On the side of a robot's wrist, air hoses and cables end in a coupler that sparks and plate edges could damage. Two posts stand ready to carry a protective hood.

Geometry, from the front post:

- The second post is 180 mm behind. Each is 22 mm across at its foot and ends in an M6 thread.
- The hood's seats on both posts lie in one plane, 67 mm above the flat lid that the posts stand on.
- The lid's centre line runs parallel to the line through both posts, 45 mm to one side. The hood should sit centrally on it.
- The coupler is 130 mm long, and its mouth is 50 mm ahead of the front post. It rises to 1.6 mm below the seating plane.
- Hoses enter from behind and leave at the front.
- Fitters remove the hood to change a hose. Dust and water must not collect under it.

Annual quantity: 1,000.

Hoses pass through from end to end, so the hood can be an open channel. I cut it from 2 mm DC01, bend it twice and powder-coat it. Thin sheet is enough against sparks and knocks, and it adds little weight to the wrist.

The hood is 280 mm long, 50 mm past each post, so its front edge is level with the coupler's mouth. It is 134 mm wide outside and centred on the lid. The nearer wall then stands 20 mm from the posts' axes and clears their feet by 9 mm.

The flat roof lies directly on the seating plane, above the coupler. The walls come down 60 mm from there and stop 7 mm over the lid, which lets dust and water out.

Two 6.6 mm holes, 45 mm off the middle, take the M6 screws. Undoing those frees the hood.

CAD program (CadQuery, mm):

```python
"""Wrist hood. z = 0 lies 1 mm above the lid. The origin is on the lid's centre line, halfway along between the posts; these stand at x = 45, and the front is at -y.
HOOD_POSTS and HOOD_X are measured along the wrist from its tilting axis."""

import cadquery as cq

CLEAR = {4: 4.5, 5: 5.5, 6: 6.6, 8: 9, 10: 11, 12: 13.5, 16: 17.5, 20: 22, 24: 25}

HOOD_POSTS = [(-110, 45), (-290, 45)]
SHORT_POST_L = 66
HOOD_HALF, HOOD_X = 66, -200
thick, width = 2, 280
bottom = 6

inside = (
    cq.Workplane("XY", origin=(0, 0, bottom))
    .box(2 * HOOD_HALF - thick, width, SHORT_POST_L - bottom, centered=(True, True, False))
    .edges("|Y and >Z")
    .fillet(thick)
)

sheet = (
    cq.Workplane("XY", origin=(0, 0, bottom))
    .box(2 * HOOD_HALF + thick, width, SHORT_POST_L + thick - bottom, centered=(True, True, False))
    .edges("|Y and >Z")
    .fillet(2 * thick)
    .cut(inside)
)

result = (
    sheet.faces(">Z")
    .workplane(origin=(0, 0, 0))
    .pushPoints([(y, HOOD_X - x) for x, y in HOOD_POSTS])
    .hole(CLEAR[6])
)
```
